At each joint of a powered leg, a small sensor board looks at a magnet on the shaft's end. It needs a mount that sets its distance and holds its lead. Heights are from the flat metal face round the shaft, radii from the shaft's axis.
- Metal face: two M2.5 threads, 18 mm either side of the axis.
- Board: a 30 mm disc with an ear over each thread, 1.6 mm thick. Its underside must be at 4 mm. The sensor chip hangs under its middle.
- Magnet: its holder is 14 mm across, stands 0.9 mm above the face and turns.
- Lead: up to 4.8 mm thick. It leaves square to the line of the threads and must be secured 27 mm from the axis, so that no pull reaches the board.
- Dry indoor use. 20 a year.

The mount is a 4 mm spacer ring with the board's own outline, so the two stack under the same pair of screws. It is sintered in PA12, which needs no tool and insulates the board's underside from the metal.

The middle is open, 26 mm across. That leaves a 2 mm rim under the board's edge, and room for the chip and the turning magnet holder. The ears have 2.9 mm holes for the M2.5 screws.

A tongue 5 mm wide runs out to 31 mm for the lead. It is only the upper 2 mm of the thickness, so a cable tie can pass under it. An 8 mm crossbar, starting 29 mm from the axis, keeps the tie from slipping off the end.

The model, in CadQuery:

```python
"""Encoder mount."""

import math
import cadquery as cq

ENCODER_D = 30
ENCODER_EARS = 18
ENCODER_EAR = 8
ENCODER_GAP = 4
ENCODER_TIE = 27


def polar(radius, angle, centre=(0, 0)):
    return centre[0] + radius * math.cos(math.radians(angle)), centre[1] + radius * math.sin(math.radians(angle))


def encoder_outline():
    """A taut band round the encoder and its two ears."""
    tangent = math.degrees(math.acos((ENCODER_D - ENCODER_EAR) / 2 / ENCODER_EARS))
    ear_x, ear_y = polar(ENCODER_EAR / 2, tangent, (ENCODER_EARS, 0))
    body_x, body_y = polar(ENCODER_D / 2, tangent)
    end = ENCODER_EARS + ENCODER_EAR / 2
    return (
        cq.Workplane("XY")
        .moveTo(ear_x, -ear_y)
        .threePointArc((end, 0), (ear_x, ear_y))
        .lineTo(body_x, body_y)
        .threePointArc((0, ENCODER_D / 2), (-body_x, body_y))
        .lineTo(-ear_x, ear_y)
        .threePointArc((-end, 0), (-ear_x, -ear_y))
        .lineTo(-body_x, -body_y)
        .threePointArc((0, -ENCODER_D / 2), (body_x, -body_y))
        .close()
    )


# takes a cable tie
tie = (
    cq.Workplane("XY", origin=(0, 0, 2))
    .center(0, (ENCODER_TIE + 3) / 2)
    .rect(5, ENCODER_TIE + 3)
    .extrude(ENCODER_GAP - 2)
    .union(
        cq.Workplane("XY", origin=(0, ENCODER_TIE + 3, 2))
        .rect(8, 2)
        .extrude(ENCODER_GAP - 2)
    )
)

result = (
    encoder_outline()
    .extrude(ENCODER_GAP)
    .union(tie)
    .faces("<Z")
    .workplane(origin=(0, 0, 0))
    .hole(ENCODER_D - 4)
    .faces("<Z")
    .workplane(origin=(0, 0, 0))
    .pushPoints([(ENCODER_EARS, 0), (-ENCODER_EARS, 0)])
    .hole(2.9)
)
```
